- Side plate at the entrance end of a floor conveyor; two of them hold the idler shaft between them.
- Datum: the shaft's axis with new chains, x away from the track, z up.
- Shaft of 50 mm in flange bearings, each with two M16 bolts 157 mm apart, one above the other. To tension the chains, the bearings must move from x = -10 to +160.
- A tensioning screw bears on a lug, 60 mm high and 20 mm thick, on the plate's outer face, at x = -75 and 26 mm off that face.
- The track's side wall, to which the plate is joined, ends at x = -142.
- A cross bar joins both plates from x = 488 to 588. A flap's 16 mm hinge pin passes at x = 460, z = 69.
- The guards on top lie at z = 157; the trench floor is at z = -228.
- Load: 17 kN toward the track if the chains jam.
- Wet grit and salt. 240 a year.

The plate must guide the bearings over 170 mm and lead 17 kN from the tensioning screw into the track.

The pull acts 26 mm off the face, 31 mm from the plate's middle, so it bends the plate: 17,000 × 31 = 527 N·m. At the lug the plate is whole, 309 mm high and 10 mm thick, but the brief's lug grips only 60 mm of that height, and the track's side begins 47 mm behind it, too near for the bend to spread over the rest. A strip of 60 mm has 1,000 mm³, which gives up to 527 MPa plus 28 from the direct pull, and S235 yields at 235. With that lug the plate could bend for good when the chains jam, so the lug's designer is asked for one 200 mm high, with the screw at its middle: 3,333 mm³, and 158 MPa plus 9. S235 carries that. The plate, from z = -152 to 157, has room for it, and the 60 mm one must not be welded on.

Laser cutting makes the outline, three parallel slots and the pin's hole in one setting. The middle slot is 62 mm wide for the shaft, the outer two 17.5 mm for M16. All are 170 mm between end centres. The hinge hole is 16.5 mm.

The plate runs from x = -290, so it laps the track's side by 148 mm for welding, to x = 588, the end of the cross bar. Its top is level with the guards. It is galvanised after welding. The lap covers some 450 cm², and if it were welded all round, what is shut in could burst it in the zinc bath: so 50 mm of the seam stays open at the bottom, and is closed with sealant after galvanising. The model below is of the bare plate, without the lug and the seams.

CAD program (FreeCAD, mm):

```python
"""Idler cheek, drawn flat from the shaft's axis: x is the brief's x, y is the brief's z, and the thickness runs along z."""

import math
import FreeCAD as App
import Part
from FreeCAD import Vector

CLEAR = {6: 6.6, 8: 9, 10: 11, 12: 13.5, 16: 17.5}  # ISO 273, medium
SLEEVES = {12: (20, 3), 14: (22, 3.5), 16: (25, 4)}  # by bolt: tube and wall; welded in and ground flush, where a bolt passes through a hollow section
BIG_FLANGE = {"pitch": 157}
TRACK_TOP = 85
TRACK_T = 5
RIB_H = 30
RIB_TOP = 20
CHAIN_PITCH = 66.27
CHAIN_H = 28.5
CHAIN_RAIL = 40
WEAR_T = 12
CLIP_T = 5
CHAIN_RAIL_TOP = RIB_TOP - RIB_H + CHAIN_RAIL
CHAIN_Z = CHAIN_RAIL_TOP + WEAR_T + CHAIN_H / 2
TEETH = 12
PITCH_R = round(CHAIN_PITCH / 2 / math.sin(math.pi / TEETH), 1)
WHEEL_Z = CHAIN_Z - PITCH_R
TRACK_BOTTOM = WHEEL_Z - PITCH_R - CHAIN_H / 2 - CLIP_T - TRACK_T
CHEEK_T = 10
CHEEK_BACK = 290  # laps the track's side by 148; 50 of the seam stays open at the bottom for the zinc bath
CHEEK_CORNER = 15
CHEEK_BORE = 62
TAKE_UP = (-10, 160)  # from the new chain's place: over two pitches, so a pair of links can be taken out
END_BAR_W = 100
END_BAR_GAP = 28
FLAP_HINGE = 300 + TAKE_UP[1]  # from the shaft; the rollers pass the hinge at over 120, a foot's gap to ISO 13854
FLAP_T = 10
FLAP_PIN = 16
FLAP_TUBE = SLEEVES[FLAP_PIN][0]
FLAP_Z = RIB_TOP - FLAP_T - FLAP_TUBE / 2
NOSE = FLAP_HINGE + END_BAR_GAP + END_BAR_W


def slot(d, x1, x2, y):
    """A slot's cutter through the cheek, its end centres at x1 and x2."""
    r = d / 2
    wire = Part.Wire([
        Part.LineSegment(Vector(x1, y - r, -1), Vector(x2, y - r, -1)).toShape(),
        Part.Arc(Vector(x2, y - r, -1), Vector(x2 + r, y, -1), Vector(x2, y + r, -1)).toShape(),
        Part.LineSegment(Vector(x2, y + r, -1), Vector(x1, y + r, -1)).toShape(),
        Part.Arc(Vector(x1, y + r, -1), Vector(x1 - r, y, -1), Vector(x1, y - r, -1)).toShape(),
    ])
    return Part.Face(wire).extrude(Vector(0, 0, CHEEK_T + 2))


bores = [(CHEEK_BORE, 0), *[(CLEAR[16], s * BIG_FLANGE["pitch"] / 2) for s in (-1, 1)]]

piece = Part.makeBox(NOSE + CHEEK_BACK, TRACK_TOP - TRACK_BOTTOM, CHEEK_T,
                     Vector(-CHEEK_BACK, TRACK_BOTTOM - WHEEL_Z, 0))
corners = [e for e in piece.Edges if e.BoundBox.ZLength > CHEEK_T / 2]
piece = piece.makeFillet(CHEEK_CORNER, corners)

for d, z in bores:
    piece = piece.cut(slot(d, TAKE_UP[0], TAKE_UP[1], z))
piece = piece.cut(Part.makeCylinder((FLAP_PIN + 0.5) / 2, CHEEK_T + 2, Vector(FLAP_HINGE, FLAP_Z - WHEEL_Z, -1)))

result = piece
Part.show(result)
```
